An under-vine hoe blade swings on an upright spindle, and this part carries the spindle's bearings. Heights are measured down from the underside of the 25 mm head plate above.

The plate has an 80 mm bore and four M10 clearance holes on a 138 mm circle. Its screws come from above and also hold a gearbox. The spindle runs in two opposed taper roller bearings 40 × 68 × 19, whose outer rings are 14.5 mm wide. The lower one's outer ring needs its shoulder at 236 and the upper one's at 17. The bearing nut stands just above the plate's underside and needs a hook spanner. Below the lower bearing goes a 50 × 72 × 8 lip seal, with its outer face at 270. The blade hub's neck, 75 mm across, ends at 273 and widens below 290.

A jammed blade pushes sideways with 3.7 kN at 383 down. The hoe works in soil, wet or dusty, and is greased by gun. Sixty a year.

All the seats lie on one axis, so I turn the housing from hollow S355 bar. Drilling and tapping follow, then powder coating, with the seats of the bearings and the seal, the spigot, the flange's top face and all threads masked. A coat of 0.08 mm would close a bearing seat by 0.16 mm, and the ring would no longer go in.

The body is 95 mm outside and 60 mm inside between the bearings. Just under the flange the jammed blade bends it with 3.7 × 0.367 = 1.36 kN m. Over 70,800 mm³ that is 19 MPa. The flange is 158 mm across and 16 mm thick, with four M10 threads; each screw pulls about 10 kN in that case. A 3 mm spigot of 79.7 mm centres the housing in the plate.

The bearing seats are bored 0.04 mm under 68 mm, so the outer rings are pressed in against their shoulders. Below the seal, a skirt of 78 mm bore hangs down to 287. It overlaps the hub's neck by 14 mm with a gap of 1.5 mm, so soil is kept from the lip and water drains downward. An M6 hole in the side takes a grease nipple, between the bearings.

CAD program (build123d, mm):

```python
"""Hoe housing, as it hangs: z runs upward, and the head plate's underside lies at z = 395."""

import math
from build123d import *

def polar(radius, angle):
    return radius * math.cos(math.radians(angle)), radius * math.sin(math.radians(angle))


def bolt_circle(d, count, first=0):
    return [polar(d / 2, first + 360 * k / count) for k in range(count)]


CUP_FIT = -0.04
BAR = (60, 60, 2)
BAR_Z = 450
HEAD_PLATE_T = 25
HEAD_PILOT = 80
HEAD_BOLTS = bolt_circle(138, 4, 45)
HEAD_TOP = BAR_Z - BAR[1] / 2
HEAD_UNDER = HEAD_TOP - HEAD_PLATE_T
HEAD_BEARING = (40, 68, 19, 19, 14.5)
HEAD_SEAL = (50, 72, 8)
HEAD_CUP_SEAT = HEAD_BEARING[1] + CUP_FIT
HOUSING_D, HOUSING_FOOT, HOUSING_TOP, SEAL_Z, CONE_LOW, NIPPLE_Z = 95, 108, HEAD_UNDER + 3, 125, 140, 270
CONE_HIGH = HOUSING_TOP - 1  # the nut stands clear of the housing, for a hook spanner
SKIRT_BORE = 78
HOUSING_SECTION = [(SKIRT_BORE, HOUSING_FOOT, 1), (HOUSING_D, HOUSING_FOOT, 1), (HOUSING_D, HEAD_UNDER - 16, 4), (158, HEAD_UNDER - 16, 1), (158, HEAD_UNDER, 1), (HEAD_PILOT - 0.3, HEAD_UNDER), (HEAD_PILOT - 0.3, HOUSING_TOP, 1),
                   (HEAD_CUP_SEAT, HOUSING_TOP, 1), (HEAD_CUP_SEAT, CONE_HIGH - HEAD_BEARING[2]), (60, CONE_HIGH - HEAD_BEARING[2]), (60, CONE_LOW + HEAD_BEARING[2]), (HEAD_CUP_SEAT, CONE_LOW + HEAD_BEARING[2]),
                   (HEAD_CUP_SEAT, SEAL_Z + HEAD_SEAL[2], 0.5), (HEAD_SEAL[1], SEAL_Z + HEAD_SEAL[2]), (HEAD_SEAL[1], SEAL_Z, 1), (SKIRT_BORE, SEAL_Z)]
OUT, IN, END, MID, UP, DOWN = (Vector(v) for v in ((1, 0, 0), (-1, 0, 0), (0, 1, 0), (0, -1, 0), (0, 0, 1), (0, 0, -1)))


def outline(points, r=0):
    with BuildSketch() as sketch:
        Polygon(*points, align=None)
        if r:
            fillet(sketch.vertices(), r)
    return sketch.sketch


def chamfered(section):
    """(radius, z) round a turned section, whose corners are (diameter, z) or (diameter, z, chamfer)."""
    corners, points = [Vector(c[0] / 2, c[1]) for c in section], []
    for k, (corner, given) in enumerate(zip(corners, section)):
        neighbours = (corners[k - 1], corners[(k + 1) % len(corners)])
        points += [corner + (n - corner).normalized() * given[2] for n in neighbours] if len(given) > 2 else [corner]
    return [(p.X, p.Y) for p in points]


def half_section(section):
    return Plane.XZ * outline(chamfered(section))


def face_at(point, normal=UP):
    return Plane(origin=point, z_dir=normal)


def level(z):
    return Plane.XY.offset(z)


def holes(points, d, plane=Plane.XY, depth=None):
    """Holes in the part being built: right through, or that deep from the plane."""
    with Locations(*[plane * Pos(*p) for p in points]):
        if depth:
            Cylinder(d / 2, depth, align=(Align.CENTER, Align.CENTER, Align.MAX), mode=Mode.SUBTRACT)
        else:
            Hole(d / 2)


def wall_holes(points, normal, d, depth):
    """Holes at those points of a face that looks along the normal."""
    with Locations(*[face_at(p, normal) for p in points]):
        Hole(d / 2, depth)


with BuildPart() as housing:
    revolve(half_section(HOUSING_SECTION))
    holes(HEAD_BOLTS, 10, level(HEAD_UNDER))
    wall_holes([(0, HOUSING_D / 2, NIPPLE_Z)], END, 6, HOUSING_D / 4)

result = housing.part
```
